A small tracked underwater chassis needs a piece that holds each bottom roller's fixed axle under a side beam of 50 mm square steel tube. The 36 mm axle lies across the beam with its centre 54.5 mm below the beam's underside. It has an upward flat 13 mm above that centre and 51 mm long between shoulders, and two M10 screws come up through it, 13 mm each side of the beam's centreline, reaching 16 mm past the flat. The axle nearest the idler has its centre 16 mm from the beam's end, on which a 58 mm round tension nut bears and turns. A stone can push one wheel up with 1,450 N, 55 mm off centre, while a skid turn pushes sideways with 1 kN at the wheel's foot, 106 mm below the beam. It works in silty water; 720 are needed a year.

The piece fills the gap between beam and axle flat, 54.5 − 13 = 41.5 mm, so a solid block is enough. I saw it from 30 × 50 mm bar in S235, which welds directly to the tube and is painted with it. The post beside the tension nut stands 1 mm from the beam's end, and the nut's rim reaches 4 mm below the beam, so a bead there would foul it: that post is welded on its other three sides only.

The 50 mm side lies along the axle. It matches the beam's width and drops between the axle's shoulders with 1 mm to spare, so the shoulders also locate the axle endways. The offset wheel load gives 80 N·m and the skid turn 106 N·m. Together they make 186,000 / (30 × 50² / 6) = 15 MPa, so strength does not set the size. The 30 mm side leaves 10 mm of steel on each side of the M10 threads.

The two holes are blind, with 19 mm of thread in 24 mm of depth. That takes the screws' 16 mm and leaves the face to be welded unbroken.

CAD program (FreeCAD, mm):

```python
"""Roller post, drawn upside down: the axle's seat, with the two tapped holes, is on top at z = 0, and the face welded to the beam is at z = -41.5."""

import math
import FreeCAD as App
import Part
from FreeCAD import Vector

TAP_DRILL = {4: 3.3, 6: 5, 8: 6.8, 10: 8.5, 12: 10.2}
BAND_IN = 131
BAND_OUT = 148
LUG_H = 19
AXLE_Z = BAND_OUT + LUG_H
BEAM = 50
ROLLER_D = 104
ROLLER_Z = AXLE_Z - BAND_IN + ROLLER_D / 2 - 0.5  # the wheels press into the rubber
AXLE_FLAT = 13
AXLE_BOLT_Y = 13
POST_X, POST_Y = 30, 50
POST_H = AXLE_Z - BEAM / 2 - ROLLER_Z - AXLE_FLAT
POST_THREAD, POST_HOLE = 19, 24


def tapped(size, thread, depth):
    """A blind tapped hole that goes down from z = 0."""
    core = TAP_DRILL[size] / 2
    tip = core * math.tan(math.radians(20))
    return Part.makeCylinder(size / 2, thread, Vector(0, 0, -thread)).multiFuse([
        Part.makeCylinder(core, depth - thread, Vector(0, 0, -depth)),
        Part.makeCone(0, core, tip, Vector(0, 0, -depth - tip)),
    ])


hole = tapped(10, POST_THREAD, POST_HOLE)
post = Part.makeBox(POST_X, POST_Y, POST_H, Vector(-POST_X / 2, -POST_Y / 2, -POST_H))
for y in (AXLE_BOLT_Y, -AXLE_BOLT_Y):
    post = post.cut(hole.translated(Vector(0, y, 0)))

result = post.removeSplitter()
Part.show(result)
```
